This outer shell of a robotic lawn mower covers chassis, wheels and blade, and includes the carrying grip at the tail; 30,000 are needed a year, for use in rain and sun. From the lawn under the middle of the rear axle (x forward, y left, z up), chassis posts with 3.3 mm pilot holes end at (88, ±84, 188), (345, ±131, 90.5) and (503, ±52, 114), and two bosses face back at (-42, ±32, 183). Hood and panel push into grommets for 12 mm holes in a 3 mm wall, at (150, ±112, 172), (484, ±85, 104) and (56, ±68, 215). A nose insert fills z 58 to 132, with two screw bosses that face back at (520, ±26, 120), and a dial bezel of 45.7 mm sits in the right flank at (196, -142, 134). Wheels of 90 mm radius end at y ±180; the blade sweeps 140 mm round (248, -75). The grip takes 225 N backward and 125 N upward, and a sensor looks out through its front wall at (y 0, z 190).

The shell must be light, take knocks by flexing and carry the machine by its tail. Polypropylene with a 3.5 mm wall does that, and at 30,000 a year it is injection moulded. It must be a UV-stabilised grade, since plain polypropylene turns brittle in the sun. The mould parts along the hem and the wheel arches; slides form the openings for nose insert, grip and dial.

The blade's circle reaches y -215, so the right skirt bulges to y -258. The left one stays in at about y 202, since nothing there needs the room.

Screws and grommets sit in wells 19 mm wide with 3 mm floors, which suits the grommets and keeps the heads below the hood. A ledge inside the seam carries the hood's edge.

The grip is an opening 91 mm wide and 23 mm high. The wall in front of the fingers is at least 3.5 mm thick and bolts to the chassis bosses. Each screw takes half of 225 N; round an 8 mm head that is 113 / (π x 8 x 3.5) = 1.3 MPa in shear. Bending is far worse: the wall hangs from the shell with its foot free, 9 mm below the screws, and a point load near a free edge gives up to about 113 / 2 = 57 N mm per mm of wall where the wall is held. A wall of 2.1 mm at its foot would be 2.3 mm thick at the screws' height, and that gives 6 x 57 / 2.3² = 65 MPa. Polypropylene yields at about 30 MPa, so such a wall is too thin for these two screws to carry the load alone. With 3.5 mm at the foot and 3.7 mm at the screws the stress is 6 x 57 / 3.7² = 25 MPa, under a load of twice the machine's weight. The walls beside the fingers hold its ends and are as thick, and the opening is narrow enough to clear them. Where these walls meet the shell they are up to 4.2 mm thick, more than the shell itself, so sink marks will show on the tail; a grip that holds is worth them. A 7 mm hole lets the sensor see the hand.

CAD program (CadQuery, mm):

```python
"""Body."""

import math
import cadquery as cq

DIAL_X, DIAL_Z = 196, 134
BODY_WALL = 3.5
BODY_FOOT = 20  # height at which the flare of the skirt is given
BODY_ROWS = [  # foot (x, y), crease, valley and flank (x, y, z), seam with the hood (x, y)
    ((-110, 0), (-73, 0, 196), (-46, 0, 212), (-18, 0, 234), (3, 0)),
    ((-105, 60), (-70, 55, 196), (-43, 46, 212), (-14, 36, 233), (7, 30)),
    ((-95, 116), (-64, 104, 196), (-36, 86, 211), (-4, 66, 228), (17, 56)),
    ((-72, 146), (-51, 130, 199), (-22, 108, 213), (10, 86, 224), (30, 73)),
    ((-30, 156), (-20, 142, 206), (0, 121, 214), (28, 101, 220), (46, 87)),
    ((20, 157), (24, 144, 204), (34, 127, 211), (52, 110, 217), (64, 99)),
    ((56, 158), (60, 143, 187), (67, 132, 197), (77, 119, 206), (85, 109)),
    ((80, 159), (87, 144, 162), (92, 137, 177), (98, 127, 191), (103, 116)),
    ((92, 164), (104, 149, 135), (109, 142, 157), (115, 133, 177), (120, 121)),
    ((101, 182), (117, 166, 114), (123, 150, 136), (130, 138, 163), (135, 126)),
    ((121, 212), (132, 198, 95), (138, 163, 118), (143, 143, 149), (148, 129)),
    ((145, 237), (149, 228, 77), (156, 175, 104), (160, 147, 138), (163, 133)),
    ((193, 253), (195, 246, 72), (196, 183, 97), (196, 153, 128), (196, 140)),
    ((250, 260), (250, 253, 66), (250, 190, 91), (250, 162, 113), (250, 148)),
    ((315, 248), (313, 241, 60), (312, 190, 85), (311, 165, 98), (310, 153)),
    ((382, 209), (378, 204, 54), (373, 179, 73), (368, 162, 84), (365, 152)),
    ((413, 184), (407, 177, 56), (404, 165, 67), (401, 156, 74), (399, 149)),
    ((443, 163), (436, 156, 59), (433, 151, 64), (430, 146, 68), (428, 142)),
    ((476, 141), (469, 135, 82), (467, 132, 88), (465, 129, 94), (463, 126)),
    ((504, 115), (497, 110, 107), (494, 108, 113), (492, 106, 119), (490, 104)),
    ((525, 85), (518, 81, 123), (515, 80, 129), (513, 78, 135), (510, 77)),
    ((540, 45), (533, 43, 133), (530, 42, 139), (527, 41, 145), (524, 40)),
    ((545, 0), (537, 0, 136), (535, 0, 142), (532, 0, 148), (529, 0)),
]
BODY_CORNERS = (11, 15)  # rows at which the skirt has an upright crease
LEFT_FROM, LEFT_SHARE = 165, 0.4  # past this width the left skirt stands out less: the blade lies to the right
SEAM_ARC = [(-10, 264), (211, 156), (420, 73)]  # the seam from the side: an arc, a round corner, a straight
SEAM_CORNER, SEAM_NOSE = [(431, 72), (442, 77)], (550, 173)
ARCH = [(-68, 182), (-38, 189), (-7, 193), (24, 189), (55, 175), (82, 152), (98, 123), (104, 96)]
ARCH_HALF = 168  # the skirt ends ahead of the wheel at this width
HEM = [(90, 42), (123, 36), (164, 34), (240, 33), (315, 31), (390, 29), (434, 29), (470, 31), (493, 42), (507, 62)]
LIP_Z, LIP_HALF = 162, (73, 102)  # the tail's lip, at its foot and where it meets the fenders
GRIP = (45.5, 172, 195)  # half width, bottom, top; it clears the walls beside the fingers
GRIP_X, GRIP_HALF, GRIP_FOOT, GRIP_WALL = -42, 50.4, 174, 3.5  # the wall round the fingers' room: front, half width, foot, thickness there
GRIP_SCREWS = [(-32, 183), (32, 183)]  # (y, z); they hang the chassis on that wall
SENSOR = (20, 31, 8)
SENSOR_AT = (-30, 0, 186)
SENSOR_EYE = 7
NOSE_WINDOW = [(103, 58), (118, 68), (111, 96), (98, 114), (83, 122), (58, 129), (0, 132)]  # (y, z), from the front
BEZEL_D, BEZEL_DRAFT = 45.7, 0.7  # at its floor
FENDER_GROOVES = [  # (x, y) of the innermost and the outermost, from the tail's edge to the hood
    ((-62, 95), (-61, 105)), ((-36, 93), (-36, 103)), ((-10, 90), (-10, 101)), ((15, 89), (15, 101)), ((37, 92), (40, 103)), ((52, 97), (63, 108)), ((61, 101), (82, 113)),
]
NOSE_REBATE = (2.6, 0.8)  # width and depth of the step round the nose insert
WELL_D, WELL_FLOOR = 19, 3  # wells in the body's ledge: inside at the floor, thickness of the floor
BODY_SCREWS = [(88, 84, 191), (345, 131, 93.5), (503, 52, 117)]  # x, y on each side, z of the floor
HOOD_PEGS = [(150, 112, 172), (484, 85, 104)]
SURROUND_PEGS = [(56, 68, 215)]
LEDGE = 14  # width of the ledge on which the hood stands
SCREW_CLEAR = 4.6
NOSE_ROWS = [(50, 512, 511, 508, 497), (87, 529, 526, 512, 492), (105, 537, 533, 516, 490), (121, 541, 536, 517, 489), (142, 535, 530, 511, 483)]  # z, then x at each of NOSE_YS
NOSE_YS = (0, 45, 85, 120)
NOSE_DEEP = 10
NOSE_SCREW = (520, 26, 120)  # x of the seat, y on each side, z
POD = [(15, 0), (16, 24), (22, 44), (66, 42), (82, 16), (82, 0)]  # half the outline of the control pod on the panel; the tray under it needs room in the opening
BEZEL_FLOOR = -142


def tan(degrees):
    return math.tan(math.radians(degrees))


def both_sides(half):
    """A row of (x, y) that ends on the middle, continued by its mirror image in y."""
    return [*half, *((x, -y) for x, y in half[-2::-1])]


def heights(curve):
    """A side profile, drawn in XY, as its height at any x."""
    points = sorted(curve.positionAt(k / 200).toTuple()[:2] for k in range(201))

    def height(x):
        k = min(max(sum(p[0] < x for p in points), 1), 200)
        (x0, z0), (x1, z1) = points[k - 1:k + 1]
        return z0 + (z1 - z0) * (x - x0) / (x1 - x0)

    return height


def seam_line(workplane):
    return (
        workplane.moveTo(*SEAM_ARC[0])
        .threePointArc(*SEAM_ARC[1:])
        .threePointArc(*SEAM_CORNER)
        .lineTo(*SEAM_NOSE)
    )


def above_seam(drop=0):
    """All that lies above the face on which the hood stands."""
    return (
        seam_line(cq.Workplane("XZ", origin=(0, 320, -drop)))
        .lineTo(620, SEAM_NOSE[1])
        .lineTo(620, 500)
        .lineTo(-150, 500)
        .lineTo(-150, SEAM_ARC[0][1])
        .close()
        .extrude(640)
        .val()
    )


def ring(right, left):
    """Points all round, from those of the right side (y as a width)."""
    return [cq.Vector(x, -y, z) for x, y, z in right] + [cq.Vector(*p) for p in left[-2:0:-1]]


def moved_in(rings, creases, wall):
    """The rings of a skin, a wall further in; mitred at the rings that are creases."""
    out = []
    for k, points in enumerate(rings):
        out.append([])
        for i, p in enumerate(points):
            along = (points[(i + 1) % len(points)] - p).normalized() + (p - points[i - 1]).normalized()
            ways = [(p - rings[k - 1][i]) if k else None, (rings[k + 1][i] - p) if k + 1 < len(rings) else None]
            normals = [along.cross(way).normalized() for way in ways if way is not None]
            mean = (normals[0] + normals[-1]).normalized()
            out[-1].append(p - mean * (wall / (mean.dot(normals[0]) if k in creases else 1)))
    return out


def hoop(points, steps, corners, sharp):
    """A closed wire through the points, in four stretches that meet at the corner rows."""
    n, a, b = len(points), *corners

    def way(i):
        before, after = steps[(i - 1) % n], steps[i % n]
        ahead = points[(i + 1) % n] - points[i % n]
        behind = points[i % n] - points[(i - 1) % n]
        return (ahead * (before / after) + behind * (after / before)) * (1 / (after + before))

    return cq.Wire.assembleEdges([
        cq.Edge.makeSpline(
            [points[i % n] for i in range(p, q + 1)],
            tangents=None if sharp else [way(p), way(q)],
            parameters=[float(sum(steps[i % n] for i in range(p, k))) for k in range(p, q + 1)],
            scale=False,
        )
        for p, q in ((a, b), (b, n - b), (n - b, n - a), (n - a, n + a))
    ])


def spacing(*rings):
    return [sum((r[(i + 1) % len(r)] - r[i]).Length for r in rings) / len(rings) for i in range(len(rings[0]))]


def sewn(*bands, caps):
    """A solid from the sides of lofts that follow one another, closed by the caps."""
    sides = [
        face
        for band in bands
        for face in cq.Solid.makeLoft(band, len(band) == 2).Faces()
        if face.geomType() != "PLANE"
    ]
    return cq.Solid.makeSolid(cq.Shell.makeShell(sides + caps)).fix()


def body_rings():
    narrow = lambda p: (p[0], min(p[1], LEFT_FROM + (p[1] - LEFT_FROM) * LEFT_SHARE), p[2])
    seam_z = heights(seam_line(cq.Workplane("XY")).wire().val())
    rows = [((*foot, BODY_FOOT), *middle, (*seam, seam_z(seam[0]))) for foot, *middle, seam in BODY_ROWS]
    rings = [ring(side, [narrow(p) for p in side]) for side in zip(*rows)]
    return rings + [[p + (p - q) * 0.4 for p, q in zip(rings[-1], rings[-2])]]


def body_skin(wall=0):
    """The body's outside, or with a wall the room inside it, run on past the seam and the hem."""
    outside = body_rings()
    rings = moved_in(outside, (1,), wall) if wall else outside
    foot = [p + (p - q) * ((p.z - BODY_FOOT + 5 + wall) / (q.z - p.z)) for p, q in zip(*rings[:2])]
    ridge = [cq.Vector(260 + (p.x - 260) * 0.6, p.y * 0.3, 420 - 9 * wall) for p in rings[-1]]
    steps = spacing(*outside[1:5])
    wires = [hoop(r, steps, BODY_CORNERS, k < 2) for k, r in enumerate([foot, *rings[1:], ridge])]
    caps = [cq.Face.makeFromWires(wires[0]), cq.Face.makeFromWires(wires[-1])]
    return sewn(wires[:2], wires[1:-1], wires[-2:], caps=caps)


def pin(at, z0, z1, d0, d1=None, draft=0.6):
    """A drafted round from z0 to z1: d0 across at z0, and narrowing toward z1 unless d1 is given."""
    d1 = d0 - 2 * abs(z1 - z0) * tan(draft) if d1 is None else d1
    start, way = cq.Vector(at[0], at[1], z0), cq.Vector(0, 0, 1 if z1 > z0 else -1)
    if d0 == d1:
        return cq.Solid.makeCylinder(d0 / 2, abs(z1 - z0), start, way)
    return cq.Solid.makeCone(d0 / 2, d1 / 2, abs(z1 - z0), start, way)


def pairs(places):
    return [(x, side * y, *rest) for x, y, *rest in places for side in (-1, 1)]


def grown(points, by):
    """A closed polygon with each side moved outward."""
    points = [cq.Vector(*p) for p in points]
    sides = list(zip(points, points[1:] + points[:1]))
    turn = math.copysign(1, sum(p.cross(q).z for p, q in sides))
    normals = [(q - p).normalized().cross(cq.Vector(0, 0, turn)) for p, q in sides]
    return [(p + (m + n) * (by / (1 + m.dot(n)))).toTuple()[:2] for p, m, n in zip(points, normals[-1:] + normals, normals)]


def outline(points, by=0, radius=0):
    """A polygon as a wire, grown by so much, with round corners."""
    wire = cq.Wire.makePolygon([cq.Vector(*p) for p in grown(points, by)], close=True)
    if not radius:
        return wire
    face = cq.Face.makeFromWires(wire)
    return face.fillet2D(radius + by, face.Vertices()).outerWire()


def prism(points, z0, z1, draft=1, by=0, radius=0, plane="XY"):
    """A polygon, grown by so much at z0, that narrows with its draft toward z1."""
    ends = ((z0, by), (z1, by - abs(z1 - z0) * tan(draft)))
    place = cq.Location(cq.Plane.named(plane))
    return cq.Solid.makeLoft([outline(points, b, radius).moved(place * cq.Location(cq.Vector(0, 0, z))) for z, b in ends], True)


def oblong(x0, x1, y0, y1):
    return [(x0, y0), (x1, y0), (x1, y1), (x0, y1)]


def whole(half):
    """An outline from its half, without the two points on the middle."""
    return [*half[1:-1], *((x, -y) for x, y in half[-2:0:-1])]


def lines(*points):
    return cq.Wire.makePolygon([cq.Vector(p) for p in points]).Edges()


BODY_WELLS = pairs(BODY_SCREWS + HOOD_PEGS + SURROUND_PEGS)


def body_outside():
    return body_skin().cut(above_seam())


def grip_block(z0, z1, by=0, draft=-0.6):
    """The form of the wall round the grip."""
    return prism(oblong(-100, GRIP_X, -GRIP_HALF, GRIP_HALF), z0, z1, draft, by + (GRIP_FOOT - z0) * tan(draft), 6)  # the corners stay round inside the wall too


def grip_holes():
    holes = [*((p, SCREW_CLEAR) for p in GRIP_SCREWS), ((SENSOR_AT[1], SENSOR_AT[2] + SENSOR[2] / 2), SENSOR_EYE)]
    return [along_x(pin(p, GRIP_X + 1, -90, d, draft=-0.6)) for p, d in holes]


def body_room():
    """The room under the body, with the wells, the insert's lugs and the grip's wall standing in it."""
    wells = [pin(p, p[2] - WELL_FLOOR, p[2] + 40, WELL_D + 4.4, draft=-1.5) for p in BODY_WELLS]
    x, y, z = NOSE_SCREW
    lugs = []
    for s in (-1, 1):
        lug = prism(oblong(x - 2.7, x - 0.1, s * y - 7, s * y + 7), z - 6, z + 34, -0.5)
        slot = [(s * y - 2.5, z - 8), (s * y + 2.5, z - 8), (s * y + 2.3, z + 2.3), (s * y - 2.3, z + 2.3)]
        lugs.append(lug.cut(prism(slot, x - 6, x + 3, 0, plane="YZ")))
    grip = grip_block(GRIP_FOOT, 225).cut(grip_block(GRIP_FOOT - 1, 226, -GRIP_WALL, draft=0.6))
    return body_skin(BODY_WALL).cut(above_seam(BODY_WALL + 0.3)).cut(*wells, *lugs, grip)


def body_hem():
    """All that lies under the skirt's edge, the wheel arches and the tail's lip."""
    skirt = (
        cq.Workplane("XZ", origin=(0, 330, 0))
        .spline(HEM)
        .lineTo(620, HEM[-1][1])
        .lineTo(620, -40)
        .lineTo(-170, -40)
        .lineTo(-170, HEM[0][1])
        .close()
        .extrude(660)
    )
    arches = (
        cq.Workplane("XZ", origin=(0, 300, 0))
        .spline(ARCH)
        .lineTo(ARCH[-1][0] + 4, 0)
        .lineTo(-160, 0)
        .lineTo(-160, ARCH[0][1])
        .close()
        .extrude(600)
    )
    between = prism(oblong(-180, 130, -ARCH_HALF - 3, ARCH_HALF + 3), -1, 200, 3)
    lip = prism([(-LIP_HALF[0], LIP_Z), (LIP_HALF[0], LIP_Z), (LIP_HALF[1], ARCH[0][1] + 1), (LIP_HALF[1] + 2, 210), (-LIP_HALF[1] - 2, 210), (-LIP_HALF[1], ARCH[0][1] + 1)], -165, -58, 0, plane="YZ")
    return skirt.union(arches.intersect(between).cut(lip).cut(grip_block(GRIP_FOOT - 3, 210, 3)))


def nose_prism(by0, by1, x0=468, x1=598):
    """The outline of the nose insert, drawn along x."""
    points = [*NOSE_WINDOW, *((-y, z) for y, z in NOSE_WINDOW[-2::-1])]
    wires = []
    for x, by in ((x0, by0), (x1, by1)):
        p = [cq.Vector(x, y, z) for y, z in grown(points, by)]
        top = cq.Edge.makeSpline(p[1:-1], parameters=[float(k) for k in range(len(p) - 2)])
        wires.append(cq.Wire.assembleEdges([top, *lines(p[-2], p[-1], p[0], p[1])]))
    return cq.Solid.makeLoft(wires, True)


def body_windows():
    """For the nose insert, the grip and the dial's bezel."""
    grip = prism(oblong(-GRIP[0], GRIP[0], *GRIP[1:]), -62, -160, -1, radius=3, plane="YZ")
    dial = pin((0, 0), -8, 170, BEZEL_D - 16 * tan(BEZEL_DRAFT), draft=-BEZEL_DRAFT).moved(
        cq.Location(cq.Vector(DIAL_X, BEZEL_FLOOR, DIAL_Z), cq.Vector(1, 0, 0), 90)
    )
    wide, deep = NOSE_REBATE
    nose = nose_prism(wide + 0.1, wide + 1.5).cut(body_skin(deep).cut(nose_prism(0.1, 1.5, 467, 599)))
    return [nose.cut(nose_skin(NOSE_DEEP + 3)), grip, dial]


def body_opening():
    """The opening under the hood, and the holes in the floors of the wells."""
    seam = [p.toTuple()[:2] for p in body_rings()[4]]
    hoops = [
        cq.Wire.assembleEdges([cq.Edge.makeSpline([cq.Vector(*p, z) for p in grown(seam, by)], periodic=True)])
        for z, by in ((60, -LEDGE - 1), (440, -LEDGE + 3))
    ]
    tray = prism(whole(POD), 225, 440, -0.5, by=3.5, radius=4)
    opening = cq.Solid.makeLoft(hoops, True).fuse(tray).cut(*(pin(p, p[2] - 10, 441, WELL_D + 14, draft=0.7) for p in BODY_WELLS))
    holes = [pin(p, p[2] - WELL_FLOOR - 1, p[2] + 1, d, d) for places, d in ((BODY_SCREWS, SCREW_CLEAR + 0.6), (HOOD_PEGS + SURROUND_PEGS, GROMMET_HOLE)) for p in pairs(places)]
    return [opening, *holes]


def body_hollows():
    """The wells from inside, and the four grooves over each fender."""
    skin = body_skin()
    tail = cq.Vertex.makeVertex(*body_rings()[2][0].toTuple())
    top = min(skin.Faces(), key=lambda f: f.distance(tail))
    grooves = []
    for share in (0, 1 / 3, 2 / 3, 1):
        sections = []
        for (x0, y0), (x1, y1) in FENDER_GROOVES:
            x, y = x0 + (x1 - x0) * share, y0 + (y1 - y0) * share
            upright = cq.Edge.makeLine(cq.Vector(x, -y, 100), cq.Vector(x, -y, 500))
            p = max((v.Center() for v in upright.intersect(skin).Vertices()), key=lambda v: v.z)
            n = top.normalAt(p)
            a = cq.Vector(0, n.z, -n.y).normalized()
            up = cq.Vector(0, 0, 1.1)
            sections.append(cq.Wire.makePolygon([p - cq.Vector(0, 0, 0.9), p + a * 1.1 + up, p - a * 1.1 + up], close=True))
        groove = cq.Solid.makeLoft(sections)
        grooves += [groove, groove.mirror("XZ")]
    return [pin(p, p[2], p[2] + 41, WELL_D, draft=-1.5) for p in BODY_WELLS] + grooves


def nose_skin(back=0.0):
    """All that lies behind the insert's front, or so far behind it."""
    wires = []
    for z, *xs in NOSE_ROWS:
        points = [cq.Vector(x - back * (1 + 0.5 * (y / NOSE_YS[-1]) ** 2), y, z) for x, y in both_sides([(xs[-1] - 26, 140), *zip(xs[::-1], NOSE_YS[::-1])])]
        wires.append(cq.Wire.assembleEdges([cq.Edge.makeSpline(points), *lines(points[-1], (420 - back, -140, z), (420 - back, 140, z), points[0])]))
    return cq.Solid.makeLoft(wires)


def along_x(shape):
    """A feature drawn about z, with its z along x and its plan as (y, z)."""
    return shape.moved(cq.Location(cq.Plane.named("YZ")))


GROMMET_HOLE = 12  # hole for a grommet in the floor of a well

result = (
    cq.Workplane(obj=body_outside())
    .cut(cq.Workplane(obj=body_room()))
    .cut(body_hem())
    .cut(cq.Workplane().newObject(body_hollows()))
    .cut(cq.Workplane().newObject(body_opening()))
    .cut(cq.Workplane().newObject(body_windows()))
    .cut(cq.Workplane().newObject(grip_holes()))
)
```
